Close the gear gallery on a sewer crawler's flank and carry the outer ends of its shafts. From the hull's sealing face (z = 0, outward) and the middle axle (x = 0), the cover lies in a 366.2 x 54.2 recess 5.5 deep with corners of radius 8.1, with twenty M3 threads at x ±19.4, ±58.1, ±96.9, ±135.6 and ±174.4, 22.5 above and below the axles; axles at x 0 and ±155 bring 17 x 30 x 7 bearings from z 0.5 and a 16 mm seal land beyond them, and 6 mm idler pins at x ±38.75, ±77.5 and ±116.25 reach z 3.6, each placed within a 0.04 mm zone. Wheels turn outside, with a 36 mm recess round each axle from z 16.5 to 21.5. An O-ring in the hull's face runs round the gears, 23.7 from their axes and inside the screws. On the flank the rail's lug lies over the upper threads at x -135.6 and -96.9, and the front loop's saddle lies over the lower ones at x -174.4 and -135.6, from z 5.5 to 15.5. The saddle spans x -192 to -118, ends 14.5 below the axle's centre and is hollowed there to stay 17.5 from it. A bearing may push with 1,000 N and a pin with 600 N, there is sewage outside and gas at 1.2 bar inside, and 400 covers are needed a year.

Bearings, seals and pins must all line up with the hull, so the cover is one piece milled from 6061-T6 and anodised. The plate is 5.5 thick and ends flush with the flank.

That is too thin for a bearing and its seals, so a 34 mm boss rises to z 20 at each axle and stays inside the wheel's recess. Each boss has a 30 mm bearing seat and then two 24 mm seal seats, one from each side of a 1.5 mm web. Two lip seals can so stand back to back with grease between them.

The pin holes are reamed to 6.1, to take up the scatter of six pins entering together. Hull and cover each place their holes within a 0.04 zone, so the worst pair needs 0.08 of play and has 0.1; reamed to 6.05, it would be 0.03 short. The holes are blind, with 1.1 mm left under them, so no gas escapes there. Eighteen countersunk screws lie flush, two longer ones also hold the rail's lug, and two M3 holes let screws push the cover off its O-ring.

The part in build123d (millimetres):

```python
"""Side cover. z runs outward from the face that lies on the hull."""

from math import acos, radians, sin, tan
from build123d import *

SIDES = (-1, 1)
UP = (0, 0, 1)
DOWN = (0, 0, -1)
CLEAR = {2: 2.2, 2.5: 2.7, 3: 3.4, 4: 4.5, 5: 5.5, 6: 6.6, 8: 8.5}
SUNK_HEAD = 2.24  # ISO 10642: head over thread diameter
DRILL_POINT = 140
LEAD_IN = 0.5
SEAT_PLAY, END_PLAY = 0.01, 0.1  # a ball bearing's outer ring slides in its seat (H7), and so far along it
AXLE_PITCH = 155
AXLES = (-AXLE_PITCH, 0, AXLE_PITCH)
TRAIN_M = 1.25
TRAIN_Z = 31
MESH = TRAIN_M * TRAIN_Z
TRAIN = [k * MESH for k in range(-4, 5)]
IDLERS = [x for x in TRAIN if x not in AXLES]
HULL_Y = 56
COVER_Y, COVER_X, COVER_H, COVER_R = 50.5, 183, 27, 8
COVER_BOSS_D, COVER_BOSS_Y = 34, 70.5
JACK_HOLES = [(s * 178.5, s * 13) for s in SIDES]  # M3, to push the cover off
CUSPS = [(k + 0.5) * MESH for k in range(-5, 5)]
CUSP_Z = 22.5
COVER_SCREWS = [(x, v * CUSP_Z) for v in SIDES for x in CUSPS]
OUTER_BEARING_Y = 51
AXLE_LAND, SEAL_WEB = 16, (63.5, 65)  # two lip seals stand back to back against the web, with grease between them
IDLER_PIN_D = 6
IDLER_HOLE, IDLER_HOLE_DEEP = IDLER_PIN_D + 0.1, 3.8  # in the cover; the play takes up the scatter of the six pins' places, 0.04 each in hull and cover


def chamfered(section):
    """The half section as (radius, z) points, its chamfers cut."""
    points, out = [Vector(c[0] / 2, c[1]) for c in section], []
    for k, (p, corner) in enumerate(zip(points, section)):
        ends = [p + (points[j % len(points)] - p).normalized() * corner[2] for j in (k - 1, k + 1)] if len(corner) > 2 else [p]
        out += [(round(q.X, 4), round(q.Y, 4)) for q in ends]
    return out


def revolved(section):
    return Solid.revolve(Face(Wire.make_polygon([(r, 0, z) for r, z in chamfered(section)])), 360, Axis.Z)


def outline(*corners):
    """A face through corners (x, y) or (x, y, radius)."""
    points, edges, ends = [Vector(*c[:2]) for c in corners], [], []
    for k, (p, corner) in enumerate(zip(points, corners)):
        a, b = [(points[j % len(points)] - p).normalized() for j in (k - 1, k + 1)]
        radius, half = corner[2] if len(corner) > 2 else 0, acos(max(-1, min(1, a.dot(b)))) / 2
        reach = radius / tan(half)
        ends.append((p + a * reach, p + (a + b).normalized() * (radius / sin(half) - radius), p + b * reach) if radius else (p, None, p))
    for (start, middle, end), following in zip(ends, ends[1:] + ends[:1]):
        edges += [Edge.make_three_point_arc(start, middle, end)] if middle else []
        edges += [Edge.make_line(end, following[0])] if (following[0] - end).length > 1e-6 else []
    face = Face(Wire(edges))
    return face if face.normal_at().Z > 0 else -face


def oblong(x0, x1, y0, y1, radius=0):
    return outline((x0, y0, radius), (x1, y0, radius), (x1, y1, radius), (x0, y1, radius))


def prism(face, axis, start, end, mode=Mode.ADD):
    """Extrudes a face along an axis. Its two coordinates are (x, y) for "z", (x, z) for "y" and (y, z) for "x"."""
    plane, way = {"x": (Plane.YZ.offset(start), (1, 0, 0)), "y": (Plane.XZ.offset(-start), (0, 1, 0)), "z": (Plane.XY.offset(start), UP)}[axis]
    extrude(plane * face, amount=end - start, dir=way, mode=mode)


def at(point, way=UP, x=None):
    return Plane(origin=point, z_dir=way, x_dir=x).location


def bores(points, way, section):
    """Cuts a turned section at each point; way looks out of the face."""
    tool = revolved([(0, section[0][1]), *section] + ([(0, section[-1][1])] if section[-1][0] else []))
    add([at(p, way) * tool for p in points], mode=Mode.SUBTRACT)


def drilled(points, way, d, deep):
    bores(points, way, [(d, 0), (d, -deep)])


def seats(points, way, d, deep, lead=LEAD_IN):
    bores(points, way, [(d + 2 * lead, 0), (d, -lead), (d, -deep)])


def reamed(points, way, bore, deep, pointed=True):
    """A pin's blind hole, with the drill's run-out under it."""
    core, floor = round(20 * bore - 4) / 20, deep + 0.6
    bores(points, way, [(bore + 0.6, 0), (bore, -0.3), (bore, -deep), (core, -deep), (core, -floor), (0, -floor - pointed * core / 2 / tan(radians(DRILL_POINT / 2)))])


def countersunk(points, way, d, deep):
    bores(points, way, [(d * SUNK_HEAD, 0), (CLEAR[d], (CLEAR[d] - d * SUNK_HEAD) / 2), (CLEAR[d], -deep)])


thick, boss = HULL_Y - COVER_Y, COVER_BOSS_Y - COVER_Y
with BuildPart() as cover:
    prism(oblong(-COVER_X, COVER_X, -COVER_H, COVER_H, COVER_R), "z", 0, thick)
    with Locations([(x, 0, boss / 2) for x in AXLES]):
        Cylinder(COVER_BOSS_D / 2, boss)
    seats([(x, 0, 0) for x in AXLES], DOWN, 30 + SEAT_PLAY, OUTER_BEARING_Y + 7 + END_PLAY - COVER_Y)  # bearing 6903
    seats([(x, 0, OUTER_BEARING_Y + 7 + END_PLAY - COVER_Y) for x in AXLES], DOWN, 24, SEAL_WEB[0] - OUTER_BEARING_Y - 7 - END_PLAY)  # lip seals 16 x 24 x 5, H8
    seats([(x, 0, boss) for x in AXLES], UP, 24, COVER_BOSS_Y - SEAL_WEB[1])
    drilled([(x, 0, boss) for x in AXLES], UP, AXLE_LAND + 1, boss)
    reamed([(x, 0, 0) for x in IDLERS], DOWN, IDLER_HOLE, IDLER_HOLE_DEEP, pointed=False)
    drilled([(x, z, thick) for x, z in JACK_HOLES], UP, 3, thick)
    countersunk([(x, z, thick) for x, z in COVER_SCREWS], UP, 3, thick)

result = cover.part
```
